A signal lamp stands on a post on a cart's thin aluminium deck, near a corner. People bump into it, and the deck must not buckle or tear at its foot. A part under the deck should spread the force. The datum is the post's axis.

- Deck: 3 mm aluminium sheet.
- The post's threaded stub, M16 × 1.5, reaches 14 mm below the deck's underside. Its nut is 8 mm high and 24 mm across flats.
- Worst knock: 50 N, 440 mm above the deck.
- Frame tubes lie under the deck's edge, 41 mm to the right and 29.6 mm behind. The deck lifts off with the lamp on it, so the part must not touch or hold to them.
- To the left and in front, 70 mm are free.
- The quantity is 30 a year.

The knock makes 50 N × 0.44 m = 22 N m at the foot. With the nut alone, that moment would press on the sheet 12 mm from the axis, with 1.8 kN. A plate moves the pressure outward: at its nearest edge, 26 mm away, it falls to 850 N, and it is spread along 88 mm.

Thickness is limited by the stub: 14 mm less the 8 mm nut leaves 6. I take 4.76 mm S235 plate, so the nut has its full thread. The plate bends most when its left edge presses, 50 mm away: at the nut's edge, 440 N × 38 mm over 287 mm³ gives 58 MPa, a quarter of S235's yield strength.

The outline is 88 × 76 mm and off centre. It keeps 3 mm from both frame tubes, so it lifts away freely with the deck, and reaches 50 mm to the left and in front, where there is room.

It is laser-cut with 8 mm corner radii and one 16.5 mm hole, then zinc plated. The nut clamps it, so it needs no screws of its own. Hold it square to the deck's edges while the nut is tightened: turned with the nut by 5°, its left rear corner would touch the frame tube behind.

The part in CadQuery (millimetres):

```python
"""Tower plate. The tower's nut clamps it under the deck, where it spreads a knock. It is free of the frame, and lifts off with the deck."""

import cadquery as cq

GAP = 0.5  # the hole's play over the stub's thread, on the diameter
PLATE_T = 4.76
FOOT_THREAD = 16
TOWER_PLATE_X = (-50, 38)
TOWER_PLATE_Y = (-26, 50)

result = (
    cq.Workplane("XY")
    .center(sum(TOWER_PLATE_X) / 2, sum(TOWER_PLATE_Y) / 2)
    .rect(TOWER_PLATE_X[1] - TOWER_PLATE_X[0], TOWER_PLATE_Y[1] - TOWER_PLATE_Y[0])
    .extrude(PLATE_T)
    .edges("|Z")
    .fillet(8)
    .cut(cq.Workplane("XY").circle((FOOT_THREAD + GAP) / 2).extrude(PLATE_T))
)
```
